A bench milling machine has a frame of lapped granite, and this part gives the stone a thread for an M6 screw. The screws reach up to 12.5 mm below the stone's face and are tightened to 3.5 N m, a pull of about 2.9 kN, and the plates that they hold must seat on the stone and not on this part. Each place has room for a blind hole up to 16 mm wide and 20 mm deep. The room is dry and at 20 °C, and the threads must still turn freely after years. Five machines a year with 14 places each need 70.

Granite takes no thread, so the part is a plug to be bonded in with epoxy, and the glue must carry the full 2.9 kN. I turn it from stainless 303 bar, which won't rust in the thread.

At 14 mm diameter and 16 mm length, less the chamfers, the bonded cylinder has π x 14 x 15 = 660 mm², so the glue sees about 4.4 MPa in shear. Two grooves, 2 mm wide and 0.8 mm deep, let the epoxy key in, so the hold doesn't rest on adhesion alone. The wall under the grooves is still 3.2 mm outside the M6 thread.

The thread runs right through, so a screw that reaches 12.5 mm down can't bottom. Both ends have 0.5 mm chamfers, which guide the plug into its hole. It is bonded 0.3 mm below the surface, and the plates then clamp on stone.

The model, in FreeCAD:

```python
"""Insert M6."""

import FreeCAD as App
import Part
from FreeCAD import Vector

LEAD_IN = 0.5
SMALL_INSERT = dict(thread=6, d=14, length=16)
KEY_GROOVE = (2, 0.8)


def rod(d, z0, z1):
    return Part.makeCylinder(d / 2, z1 - z0, Vector(0, 0, z0))


def bonded_plug(size):
    """The outside of what is bonded into the stone, down from z = 0."""
    width, depth = KEY_GROOVE
    d, length = size["d"], size["length"]
    plug = rod(d, -length, 0)
    rims = [e for e in plug.Edges if isinstance(e.Curve, Part.Circle)]
    plug = plug.makeChamfer(LEAD_IN, rims)
    for z in (-0.25 * length, -0.6 * length):
        groove = rod(d + 2, z - width, z).cut(rod(d - 2 * depth, z - width, z))
        plug = plug.cut(groove)
    return plug


size = SMALL_INSERT

result = bonded_plug(size).cut(rod(size["thread"], -size["length"] - 1, 1))
Part.show(result)
```
